Two links of a robot arm meet at a 1 mm running gap. Behind it, this part covers a ring of screws and keeps splashes out of the drive. Distances run from the turning housing's front face inward.

- Seat: a sleeve of Ø100 from −1 to 11, with twelve countersunk heads just under its surface at 5. A slide ring lies against its root, up to −0.5.
- Housing: bore Ø111 to a depth of 9, then Ø110.2, with a 0.5 chamfer at the mouth. It turns 175° each way at 180°/s.
- At assembly the part goes on over a drive of Ø110. The housing then slides over it from the drive's side.
- Low drag; grease inside.
- Yearly need: 9,000.

The part must stretch over the drive, grip its sleeve and still rub lightly. I make it in NBR, which stands grease, as one ring pressed in a shut mould.

The bore is Ø99, so it sits on the Ø100 sleeve with 1% of stretch. Passing over the Ø110 drive stretches it by 11%, and only for a moment. The band is 2 mm thick and 11.5 mm long, so it covers all the screw heads from the slide ring to the sleeve's end.

A thick bead squeezed in the bore would drag. Instead a thin lip slants outward from the band, with its tip at Ø111.3 before stretching, and the housing bends it by about half a millimetre. Its root lies on the drive's side and its tip points to the seam. The housing therefore lays the lip down as it slides on, and splashes from outside press the tip against the bore. The lip is greased.

The model, in CadQuery:

```python
"""Large seam band."""

import cadquery as cq

SEAM = 1  # running gap between two links
EDGE = 0.3

BAND = (99, 103, 1.3)  # seam band, unstretched: bore, back; measure that sets its lip, here 1.2 thick near the root and 1.0 at the tip
TRACK = (111, 9)  # where that lip runs: bore, depth
FLANGE_END = 10.5

SLIDE_RING_T = 0.5
BAND_Z = SLIDE_RING_T - SEAM
LIP_Z = 2


def seam_band_outline():
    """Stretched over the radial screws. Its thin greased lip slants toward the seam: the next housing slides over it and bends it by half a millimetre."""
    bore, back, thick = BAND[0] / 2, BAND[1] / 2, BAND[2]
    tip, end, root = TRACK[0] / 2 + 0.15, FLANGE_END + 0.5, TRACK[1] - 2
    gap = root - 1.6 * thick - EDGE
    return [
        (bore, BAND_Z),
        (back, BAND_Z),
        (back, gap),
        (back + 0.4, gap),
        (tip - 0.6 * thick, LIP_Z - 0.5 * thick),
        (tip, LIP_Z),
        (back, root),
        (back, end),
        (bore, end),
    ]


corners = seam_band_outline()

result = cq.Workplane("XZ").polyline(corners).close().revolve(360, (0, 0), (0, 1))
```
